Floor and right wall of a robot's control box, 165 x 292 x 200 mm. Datum: lower left front corner; x right, y back, z up.

- On the floor, cased units with M3 threads 80 apart in y, centred at x = 62, 100, 138 with y = 88 and 208, and at (24, 146).
- On the wall, a relay (M4, y = 48, z = 96 and 144) and a board on six 8 mm press-in posts (y = 80, 150, 220; z = 93, 173).
- Feet: M4, x = 22.5 and 142.5, y = 16 and 276.
- End panels rest 24 mm deep on the floor; M2.5 from the right, y = 10 and 282, z = 47 and 165.
- Lid: left skin at x = 0 to 1.5, screwed at y = 150, z = 9.5. Brace: M2.5 from the right, y = 101 and 136, z = 188.
- Air for a 60 mm fan, swept area 2,020 mm².
- Contents 2.5 kg.
- 230 V inside: protective earth on a weld stud M4 x 8, on the wall's inner face at y = 250, z = 100.
- Deburring drum: length up to 150 walls.
- 200 a year.

With floor and wall in one piece, most of the electronics can be mounted and wired while the box is open on its other sides. I fold it from 1.5 mm DC01, cut by laser, and powder-coat it. The earth stud is welded on before coating, and a patch round it is masked, so that the earth lug meets bare steel. The stud is a bought part, which the program leaves out.

The main bend joins the floor to the 200 mm wall. On the left, a flange 18 mm high stiffens the floor's edge and stands just inside the lid's skin. It runs from y = 25 to 267, so it stops 1 mm clear of both end panels. One hole in it takes a pressed nut for the lid's screw.

Every unit is screwed from outside, so the sheet needs only plain clearance holes. Six 4.2 mm holes in the wall hold the board's posts.

Air enters through twelve upright slots low in the wall, 4 mm wide. Together they open about 2,070 mm², slightly more than the fan sweeps.

At 292 mm the piece is 195 times its wall, too slender for the drum, so the flat blank is brushed before bending.

CAD program (CadQuery, mm):

```python
"""Box chassis."""

import cadquery as cq

CLEARANCE = {2.5: 2.9, 3: 3.4, 4: 4.5}
CLINCH = {2.5: 4.2, 3: 4.2}  # hole
SHEET = 1.5
BEND = 2 * SHEET

BOX_W = 165
BOX_D = 292
BOX_H = 200
BOX_FLANGE = 18
BOX_SOLE = 24
BOX_SCREW_Y, BOX_SCREW_Z = (10, BOX_D - 10), (47, 165)
BOX_RIGHT_SCREWS = [(y, z) for y in BOX_SCREW_Y for z in BOX_SCREW_Z]
BOX_SILL_SCREW = (150, 9.5)
BRACE_Y, BRACE_Z = (101, 136), 188
BRACE_RIGHT_SCREWS = [(y, BRACE_Z) for y in BRACE_Y]
BOX_FEET = [(x, y) for x in (BOX_W / 2 - 60, BOX_W / 2 + 60) for y in (16, BOX_D - 16)]
RELAY_SCREWS = [(48, 120 - 24), (48, 120 + 24)]
BAYS = [(x, y) for x in (62, 100, 138) for y in (88, 208)]  # X, Y, Z, R and feed drivers, then the logic supply
MOTOR_SUPPLY_AT, UNIT_HOLES = (24, BOX_D / 2), 80
UNIT_SCREWS = [(x, y + dy) for x, y in [*BAYS, MOTOR_SUPPLY_AT] for dy in (-UNIT_HOLES / 2, UNIT_HOLES / 2)]
MOTION_HOLES = [(150 + y, 133 + z) for y in (-70, 0, 70) for z in (-40, 40)]

# floor and right wall
chassis = (
    cq.Workplane("XZ")
    .moveTo(4 * SHEET, 0)
    .lineTo(BOX_W - BEND, 0)
    .tangentArcPoint((BOX_W, BEND), relative=False)
    .lineTo(BOX_W, BOX_H)
    .lineTo(BOX_W - SHEET, BOX_H)
    .lineTo(BOX_W - SHEET, BEND)
    .tangentArcPoint((BOX_W - BEND, SHEET), relative=False)
    .lineTo(4 * SHEET, SHEET)
    .close()
    .extrude(-BOX_D)
)

# left sill
sill = (
    cq.Workplane("XZ", origin=(0, BOX_SOLE + 1, 0))
    .moveTo(SHEET, BOX_FLANGE)
    .lineTo(SHEET, BEND)
    .tangentArcPoint((SHEET + BEND, 0), relative=False)
    .lineTo(BOX_W / 2, 0)
    .lineTo(BOX_W / 2, SHEET)
    .lineTo(SHEET + BEND, SHEET)
    .tangentArcPoint((2 * SHEET, BEND), relative=False)
    .lineTo(2 * SHEET, BOX_FLANGE)
    .close()
    .extrude(-(BOX_D - 2 * (BOX_SOLE + 1)))
)
chassis = chassis.union(sill)

# holes in the floor
floor = cq.Workplane("XY")
chassis = (
    chassis.copyWorkplane(floor)
    .pushPoints(BOX_FEET)
    .circle(CLEARANCE[4] / 2)
    .cutBlind(SHEET)
    .copyWorkplane(floor)
    .pushPoints(UNIT_SCREWS)
    .circle(CLEARANCE[3] / 2)
    .cutBlind(SHEET)
)

# holes in the right wall
wall = cq.Workplane("YZ", origin=(BOX_W, 0, 0))
chassis = (
    chassis.copyWorkplane(wall)
    .pushPoints(BOX_RIGHT_SCREWS + BRACE_RIGHT_SCREWS)
    .circle(CLEARANCE[2.5] / 2)
    .cutBlind(-SHEET)
    .copyWorkplane(wall)
    .pushPoints(RELAY_SCREWS)
    .circle(CLEARANCE[4] / 2)
    .cutBlind(-SHEET)
    .copyWorkplane(wall)
    .pushPoints(MOTION_HOLES)
    .circle(CLINCH[3] / 2)
    .cutBlind(-SHEET)
    .copyWorkplane(wall)
    .pushPoints([(50 + 10 * k, 45) for k in range(12)])
    .slot2D(40 + 4, 4, 90)
    .cutBlind(-SHEET)  # air inlet
)

# clinch hole in the sill
chassis = (
    chassis.copyWorkplane(cq.Workplane("YZ", origin=(SHEET, 0, 0)))
    .pushPoints([BOX_SILL_SCREW])
    .circle(CLINCH[2.5] / 2)
    .cutBlind(SHEET)
)

result = chassis
```
